An indoor serving robot, 109 kg loaded, needs one flat datum part 39 mm above the floor, inside a round shell 464 mm across; 2,000 a year. From its centre, y rearward, it clears 139 x 42 mm tyres at (±195, 0) with 20 mm drop, 28 x 45 mm clamps at (±150, 0) undone from below, castors sweeping 115 mm circles at (±86, -152) and (±100, 180), 12 mm lamp sockets at (±116, 30) and a lead at the rim, 67° left of front. It holds 10 mm rod spigots (116 N each) at (±150, ±35), M6 bridge screws at (±158, -140), (0, -124), (0, -180), (±170, 132), (0, 150), (0, 192), M6 posts at (±30, -88), M5 screws at (±114, ±50), M4 at (±16, 212), and 3.5 mm shell screws on radius 220 at 0 and ±60°.

Nearly everything here is a hole in the right place, so I laser-cut a disc of 231 mm radius from 6 mm S235 and tap it in a jig. Six millimetres give an M6 screw six turns of thread without nuts, and seat the rod spigots over most of their length. Those four holes are reamed, because the rods must stand parallel, and lightly countersunk to guide the spigots in.

The wheel openings are 142 mm long and start 4 mm inboard of the tyres. They run into windows of 66 x 48 mm, through which the clamps are reached. The castor openings are 120 mm wide, 2.5 mm clear of the sweep. A front one reaches 175 + 60 = 235 mm from the centre, beyond the plate's edge, so all four are cut open to the rim and their corners rounded. Zinc plating protects the steel; the reamed seats are masked.

The part in build123d (millimetres):

```python
"""Floor plate."""

import math
from build123d import *

SIDES = (1, -1)  # the robot's left, then its right
CLEAR = {3: 3.4, 4: 4.5, 5: 5.5, 6: 6.6, 10: 10.5}  # ISO 273 clearance holes
LUG_R, LUG_ANGLES = 220, (-60, 0, 60)
COVER_BOLT = (16, 212)
FLOOR_R = 231
PLATE_T = 6
POSTS = ((30, -88), (152, 112))
CASTOR_PAIRS, CASTOR_OPENING = ((86, -152), (100, 180)), 120  # swivel axes of the front and rear pairs, and the width of their openings
BRIDGE_BOLTS = (((158, -12), (-158, -12), (0, -28), (0, 28)), ((170, -48), (-170, -48), (0, -30), (0, 12)))  # from the middle between two castors, y outward
STRAP_BOLT_X = 114
STRAP_Y = 50
BUMPER_LEAD_ANGLE, BUMPER_NOTCH_D = 67, 20
TRACK = 390
TYRE_D = 139
TYRE_W = 42
ROD_X = 150
ROD_Y = 35
ROD_SEAT_D = 10
ROD_LEAD_IN = 10.6
CARRIER_BOSS = 44


def sin(degrees):
    return math.sin(math.radians(degrees))


def cos(degrees):
    return math.cos(math.radians(degrees))


def around(radius, angle):
    """A point in plan, at an angle from straight ahead toward the robot's left."""
    return radius * sin(angle), -radius * cos(angle)


def both(points):
    """Points on the left, and their twins on the right."""
    return [(side * p[0], *p[1:]) for side in SIDES for p in points]


def grid(at, pitch):
    return [(at[0] + u * pitch[0] / 2, at[1] + v * pitch[1] / 2) for u in SIDES for v in SIDES]


def holes(*groups):
    """Circles for a sketch: each group is a diameter and its places."""
    return [Pos(*at) * Face(Wire.make_circle(diameter / 2)) for diameter, places in groups for at in places]


CASTORS = both(CASTOR_PAIRS[:1]) + both(CASTOR_PAIRS[1:])
RODS = both([(ROD_X, -ROD_Y), (ROD_X, ROD_Y)])
BRIDGE_PLACES = [(u, y + v * math.copysign(1, y)) for (_, y), bolts in zip(CASTOR_PAIRS, BRIDGE_BOLTS) for u, v in bolts]
FRONT_POSTS = both(POSTS[:1])
STRAP_BOLTS = grid((0, 0), (2 * STRAP_BOLT_X, 2 * STRAP_Y))
LUGS = [around(LUG_R, angle) for angle in LUG_ANGLES]
LAMP_X = 116
LAMP_PLUG_Y = 30

with BuildPart() as plate:
    with BuildSketch() as plan:
        Circle(FLOOR_R)
        with Locations(both([((TRACK - TYRE_W) / 2 + 36, 0)])):
            RectangleRounded(80, TYRE_D + 3, 6, mode=Mode.SUBTRACT)
        with Locations(both([(ROD_X + 14, 0)])):  # the shaft clamps sink in here, and are undone from below
            RectangleRounded(66, CARRIER_BOSS + 4, 4, mode=Mode.SUBTRACT)
        with Locations([Location(at, math.degrees(math.atan2(at[1], at[0]))) for at in CASTORS]):
            Rectangle(CASTOR_OPENING, 80, align=(Align.MIN, Align.CENTER), mode=Mode.SUBTRACT)
        add(holes((CASTOR_OPENING, CASTORS), (BUMPER_NOTCH_D, [around(FLOOR_R, BUMPER_LEAD_ANGLE)])), mode=Mode.SUBTRACT)
        fillet(plan.vertices().filter_by(lambda v: math.hypot(v.X, v.Y) > FLOOR_R - 0.01), 2)
        add(holes((CLEAR[6], FRONT_POSTS), (6, BRIDGE_PLACES), (5, STRAP_BOLTS), (4, both([COVER_BOLT])), (CLEAR[4], LUGS), (14, both([(LAMP_X, LAMP_PLUG_Y)]))), mode=Mode.SUBTRACT)
    extrude(amount=PLATE_T)
    with Locations([(x, y, PLATE_T) for x, y in RODS]):
        CounterSinkHole(ROD_SEAT_D / 2, ROD_LEAD_IN / 2, counter_sink_angle=90)

result = plate.part
```
